A drone picks up a robot with a 16 mm bar that lies along the line and rises into two hooks. The bar may arrive as far as 140 mm to the right of the hooks' posts, and this part must lead it in. The posts stand 176 mm apart; the hooks' outer faces are 187.7 mm apart and have M3 threads 43.5 mm to the right of the post centres, 6 and 26 mm above the posts' tops. Under each hook's nose is a ramp that starts 34 mm out and 2 mm above the post's top, and falls outward at 30 degrees. The part guides the bar with some 50 N but never carries the robot. It sits at the top of the mast, in wind and ice, where each gram counts. Annual need: 120.

The bar needs one unbroken slope from its farthest miss to the throat. The horn's lower edge therefore carries on the hooks' 30 degree ramp out to about 145 mm. It lies 0.4 mm below the noses, so the bar runs off the horn on to the hook without meeting a step.

The bar touches a 30 degree slope 4 mm outside its own centre, so a bar that arrives at 140 mm needs the slope out to 144. Past the slope the edge runs level to the tip, which therefore stands at 150 mm (HORN_TIP_X). With the tip at 145 mm the slope would end some 4 mm too soon, and the bar would catch under the level edge.

A single strip of 2 mm 5052 makes the whole shape: a short bar at the tip, two arms that spread to the hooks, and a tab at each end. It is laser cut flat and takes four bends, about 57 degrees at the tip and 33 at the tabs. 5052 bends well at an inside radius of one thickness. Each tab lies on a hook's outer face with two M3 screws, which stop it from turning.

The arms are deep enough to stay stiff up and down. Windows cut through them leave diagonals about 4 mm wide and edges about 2 mm, which saves mass and gives the wind less to push on. The longest free piece of the lower edge is 36 mm; with the whole 50 N at its middle it bends at some 155 MPa, and 5052-H32 yields at about 190.

The model, in CadQuery:

```python
"""Guide horn. In the finished part x runs along the line from midway between the posts, y is the height over the posts' tops,
and z runs from the tip's outer face, 150 mm to the right of the post centres, back toward the posts.
Names in _X, and the x of ramp_z and edge, are measured to the right of the post centres; names in _Y, along the line."""

import math
import cadquery as cq

CLEAR = {3: 3.4, 4: 4.5, 5: 5.5}
TUBE, TUBE_WALL = 15, 1.5
BEND_K = 0.38
MAST_Y = 88
TANG = TUBE - 2 * TUBE_WALL - 0.3
HOOK_IN = 13
HOOK_CENTRE = (21, 34.5)
NOSE_Z, RAMP_ANGLE, HORN_PROUD = 2, 30, 0.4  # one ramp leads the drone's bar from the horn's tip over the hook's nose into the throat
HORN_T, HORN_ROOT_X, HORN_TIP_X, HORN_TIP_Y, HORN_SCREWS = 2, 55, 150, 35, [(43.5, 6), (43.5, 26)]  # a bar that arrives at 140 touches the slope at 144
HORN_ROOT_Y = MAST_Y + TANG / 2 + HORN_T


def light(corners, inset, radius):
    """A window between the bars of a lattice, from the bars' centre lines."""
    return (
        cq.Workplane("XY")
        .polyline(corners)
        .close()
        .offset2D(-inset, "intersection")
        .extrude(HORN_T)
        .edges("|Z")
        .fillet(radius)
    )


def allowance(angle, t):
    """Flat length of a bend with an inside radius of one thickness."""
    return math.radians(angle) * t * (1 + BEND_K)


def fold(flat, t, bends):
    """Folds the right half of a flat blank upward about lines along y; bends are (x, angle), and the face at x = 0 stays."""
    pieces = []
    place, start = cq.Location(), 0
    for x, angle in [*bends, (1000, 0)]:
        length = allowance(angle, t)
        end = x - length / 2
        strip = flat.intersect(
            cq.Workplane("XY", origin=(start, 0, 0)).box(end - start, 1000, 100, centered=(False, True, True))
        )
        pieces.append(strip.solids().val().moved(place))
        if angle:
            section = strip.faces(">X").val()
            bend = cq.Solid.revolve(section, angle, cq.Vector(end, 0, 2 * t), cq.Vector(end, -1, 2 * t))
            pieces.append(bend.moved(place))
            place = place * cq.Location((end, 0, 2 * t), (0, 1, 0), -angle) * cq.Location((-end - length, 0, -2 * t))
        start = end + length
    return cq.Workplane(obj=pieces[0].fuse(*pieces[1:]).clean())


def ramp_z(x):
    """The underside of the hook's nose, carried on along the horn."""
    return NOSE_Z - (x - HOOK_CENTRE[0] - HOOK_IN) * math.tan(math.radians(RAMP_ANGLE))


def horn_blank():
    """The right half of the guide horn, flat: tip bar, lattice arm, tab. y is the height over the posts. Gives the blank and its bends."""
    run, spread = HORN_TIP_X - HORN_ROOT_X, HORN_ROOT_Y - HORN_TIP_Y
    tip_bend = math.degrees(math.atan2(run, spread))
    root_bend = 90 - tip_bend
    setback = [2 * HORN_T * math.tan(math.radians(a / 2)) for a in (tip_bend, root_bend)]
    start = HORN_TIP_Y - setback[0] + allowance(tip_bend, HORN_T)
    end = start + math.hypot(run, spread) - sum(setback)
    tab = end + allowance(root_bend, HORN_T) - setback[1] + HORN_ROOT_X  # less the hook's x gives the blank's x

    def at(share, height):
        return start + share * (end - start), height

    def edge(x):
        return ramp_z(x) - HORN_PROUD

    def under(share, inset=0):
        return at(share, edge(HORN_TIP_X - 2 - share * (run - 3)) + inset)

    top = [at(0.02, -51), at(0.26, -23), at(0.55, 5), at(0.97, 31)]
    low = [under(0.02), under(0.29), under(0.58), under(0.97)]
    root, tab_end = HORN_ROOT_X - 1, HOOK_CENTRE[0] + HOOK_IN + 4  # the edge is relieved across the bend, so the bar meets no level stretch
    outline = [(0, low[0][1]), *low, at(0.99, edge(root)), (tab - root, edge(root)), (tab - tab_end, edge(tab_end)),
               (tab - tab_end, 31), *reversed(top), (0, top[0][1])]
    blank = (
        cq.Workplane("XY")
        .polyline(outline)
        .close()
        .pushPoints([(tab - x, z) for x, z in HORN_SCREWS])
        .circle(CLEAR[3] / 2)
        .extrude(HORN_T)
    )
    windows = [[under(0.07, 0.5), low[1], top[1], at(0.07, -45)], [low[1], low[2], top[1]], [top[1], low[2], top[2]],
               [low[2], under(0.94, 0.5), top[2]], [top[2], under(0.94, 0.5), at(0.94, 29.5)]]
    for corners in windows:
        blank = blank.cut(light(corners, 2.1, 0.8))
    blank = blank.cut(cq.Workplane("XY").center(0, -55.5).slot2D(50, 4).extrude(HORN_T))
    return blank, [(start - allowance(tip_bend, HORN_T) / 2, tip_bend), (end + allowance(root_bend, HORN_T) / 2, root_bend)]


blank, bends = horn_blank()
result = fold(blank, HORN_T, bends).mirror("YZ", union=True)
```
